- Carries a drone's flight electronics above its main plate, under the canopy.
- Datum: aircraft centre, y aft.
- Stands on five M3 spacers at (±68, ±46) and (0, 88).
- Units, stuck on with foam pads, plan sizes in mm: flight controller 54 x 50, at the centre; power module 34 x 53; control receiver 30 x 32; data radio 32 x 36; satellite receiver with compass 52 x 44. Together 0.22 kg.
- The compass wants to be as far aft of the power wiring as it can.
- Two leads rise from a board below, near (0, 58) and (0, -56). The larger plug is 21 x 4 mm.
- Canopy posts stand at (±45, ±158) and (±138, ±79); keep clear.
- Dry, vibrating, -10 to 40 °C.
- 1,000 a year.

With only 0.22 kg to carry, room and lead paths decide the shape. A 2 mm phenolic sheet is enough; it insulates, does not disturb the compass, and is routed in one setting.

The main field is 172 mm wide and 120 mm long. The controller lies in the middle, the power module on one side, and receiver and radio one behind the other on the other side. That uses the width to within 3 mm of the edge.

A tail 60 mm wide runs aft to y = 143. It takes the 52 mm satellite receiver centred at about y = 118, away from the power wiring, and stays short of the rear posts. The fifth spacer, at y = 88, supports the tail close to its load.

Two slots, 56 x 16 mm, lie just ahead of and behind the controller, near the rising leads. The 21 mm plug passes through with the lead attached. Corners are rounded to 12 mm, and screw holes are 3.4 mm.

The part in FreeCAD (millimetres):

```python
"""Deck."""

import FreeCAD as App
import Part
from FreeCAD import Vector

M3_CLEAR = 3.4
DECK_HALF = 86
DECK_Y = (-58, 62)
DECK_TAIL = (30, 143)
DECK_T = 2
DECK_CORNER = 12
DECK_HOLES = [(sx * 68, sy * 46) for sx in (1, -1) for sy in (1, -1)] + [(0, 88)]
DECK_SLOTS, DECK_SLOT = [(0, 45), (0, -42)], (56, 16)


def outline(points, height, corner=0):
    """A polygon with rounded corners, as a plate."""
    corners = [Vector(x, y, 0) for x, y in points]
    wire = Part.makePolygon(corners + corners[:1])
    plate = Part.Face(wire).extrude(Vector(0, 0, height))
    if corner:
        upright = [e for e in plate.Edges if abs(e.CenterOfMass.z - height / 2) < 1e-4]
        plate = plate.makeFillet(corner, upright)
    return plate


def slot(x, y, length, width, height):
    """A slot along x with round ends, centred on (x, y)."""
    r = width / 2
    h = length / 2 - r
    a, b = Vector(x - h, y - r, 0), Vector(x + h, y - r, 0)
    c, d = Vector(x + h, y + r, 0), Vector(x - h, y + r, 0)
    wire = Part.Wire([
        Part.LineSegment(a, b).toShape(),
        Part.Arc(b, Vector(x + h + r, y, 0), c).toShape(),
        Part.LineSegment(c, d).toShape(),
        Part.Arc(d, Vector(x - h - r, y, 0), a).toShape(),
    ])
    return Part.Face(wire).extrude(Vector(0, 0, height))


right = [(DECK_HALF, DECK_Y[0]), (DECK_HALF, DECK_Y[1]), (DECK_TAIL[0], DECK_Y[1] + 30), DECK_TAIL]
deck = outline(right + [(-x, y) for x, y in right[::-1]], DECK_T, corner=DECK_CORNER)
for x, y in DECK_SLOTS:
    deck = deck.cut(slot(x, y, *DECK_SLOT, DECK_T))
for x, y in DECK_HOLES:
    deck = deck.cut(Part.makeCylinder(M3_CLEAR / 2, DECK_T + 2, Vector(x, y, -1)))

result = deck
Part.show(result)
```
